Drive wheel of a 2.7 kg robot vacuum cleaner: design the body between its axle and its soft tyre. Sizes in mm from the tyre's middle plane, on the axle's axis.

1. The TPE tyre is 58 inside and 17 wide, and is formed directly on this part.
2. The steel axle enters from the inboard side. Its hexagon head is 6 across flats and 4 long, with its shoulder 1.7 outboard of the middle; the shank is 4 in diameter.
3. The axle's bush, 8 across, ends 4.5 outboard. The boss round it is 13.4 across and widens into a flat gear case 9 outboard. From this case a gear pin's boss, 4.6 across and 18.9 from the axis, stands out toward the wheel, to 7.3 outboard.
4. Load 11.5 N at the tyre; driving torque 0.3 N m at peak, both ways.
5. Dry floors, dust and hair.
6. 200,000 a year.

The bush and the gear pin's boss reach into the wheel, so the outboard side is dished: the centre ends at 4.4 mm, 0.1 mm short of the bush, while the rim runs out to the tyre's full width.

The hub is an ABS injection moulding. Solid, it would sink and warp, so it is cored from outboard to a 2 mm disc on the inboard side, a 1.8 mm rim and six ribs of 1.3 mm. The pockets' corners are rounded, since the ribs carry every turn's load.

Torque passes through a hexagon socket 3 mm deep and 0.06 mm tight on the axle's head, so the press fit on the shank doesn't have to drive. A wider bore behind it lets the head in.

The mould parts round the middle of the rim, which is 0.2 mm larger there than at its edges. The tyre then covers both parting line and gate.

The model, in build123d:

```python
"""Wheel hub. About the axle, z outboard from the tyre's middle."""

import math
from build123d import *

DRAFT = 0.6
COVE = 1
TYRE_W = 17
WHEEL_X = 104.5
RIM_D = 58
ARM_X = 113.5
SPINDLE_D = 4
SPINDLE_L = 10.9
HEX = 6
BUSH_L = 8
FLANGE_T = 2
FLANGE_Z = 1.5
AXLE_GEAR_Z = FLANGE_Z + FLANGE_T + 0.1
ADD = Mode.ADD
CUT = Mode.SUBTRACT
ASIDE = Mode.PRIVATE


def polar(r, angle, x=0, y=0):
    return x + r * math.cos(math.radians(angle)), y + r * math.sin(math.radians(angle))


def poly(*corners):
    """A polygon; a corner's third number is its radius."""
    with BuildSketch() as sketch:
        with BuildLine():
            Polyline(*[c[:2] for c in corners], close=True)
        make_face()
        for x, y, r in (c for c in corners if c[2:] and c[2]):
            fillet(sketch.vertices().sort_by_distance((x, y, 0))[0], r)
    return sketch.sketch


def disc(r, x=0, y=0):
    with BuildSketch() as sketch:
        with Locations(Location((x, y, 0), (0, 0, 263))):
            Circle(r)
    return sketch.sketch


def hexagon(across):
    return poly(*[polar(across / math.sqrt(3), 60 * k) for k in range(6)])


def rise(sketches, z0, z1, draft=DRAFT, mode=ADD, on=Plane.XY, rim=0):
    """Extrudes from z0 to z1 above the plane; the sides lean in by the draft on the way. rim: the radius round its far end."""
    start = on.offset(z0)
    neutral = Plane(start.origin, z_dir=on.z_dir * math.copysign(1, z1 - z0))
    solids = []
    for face in (f for s in (sketches if isinstance(sketches, list) else [sketches]) for f in s.faces()):
        solid = Solid.extrude(start.location * face, on.z_dir * (z1 - z0))
        sides = [f for f in solid.faces() if abs(f.normal_at().dot(on.z_dir)) < 0.5]
        solid = solid.draft(sides, neutral, draft) if draft else solid
        solids.append(solid.fillet(rim, solid.faces().sort_by(Axis(neutral.origin, neutral.z_dir))[-1].edges()) if rim else solid)
    if mode != ASIDE:
        add(solids, mode=mode)
    return solids


def posts(points, d, z0, z1, draft=DRAFT, mode=ADD, on=Plane.XY, rim=0):
    """Round bosses or cored holes, d across at z0."""
    return rise([disc(d / 2, *p[:2]) for p in points], z0, z1, draft, mode, on, rim)


def holes(points, d, z0, z1, on=Plane.XY):
    posts(points, d, z0, z1, 0, CUT, on)


def lathe(profile, at=(0, 0), start=263, arc=360):
    """A profile of (radius, z) revolved about an upright axis."""
    return Pos(*at) * Solid.revolve(Rot(0, 0, start) * Plane.XZ.location * poly(*profile).face(), arc, Axis.Z)


ORIGIN = [(0, 0)]

r, half, outboard = RIM_D / 2, TYRE_W / 2, ARM_X + AXLE_GEAR_Z - WHEEL_X
boss, head = outboard - BUSH_L - 0.2, outboard - SPINDLE_L
with BuildSketch() as pockets:
    Circle(r - 1.8)
    Circle(5.2, mode=CUT)
    with PolarLocations(r / 2, 6, 30):
        Rectangle(r, 1.3, mode=CUT)  # ribs
    fillet(pockets.vertices(), 1.5 * COVE)
with BuildPart() as hub:
    add(lathe([(0, boss), (5, boss), (6, boss - 0.5), (r - 6, boss - 0.5), (r - 1.5, half), (r - 0.1, half), (r, 0), (r - 0.1, -half), (0, -half)], start=270))
    rise(pockets.sketch, half, 2 - half, mode=CUT, rim=COVE)
    rise(hexagon(HEX - 0.06), head, head - 3, 0, CUT)
    posts(ORIGIN, 7.2, head - 3, -half - 1, -DRAFT, CUT)
    holes(ORIGIN, SPINDLE_D - 0.1, -half, half)

result = hub.part
```
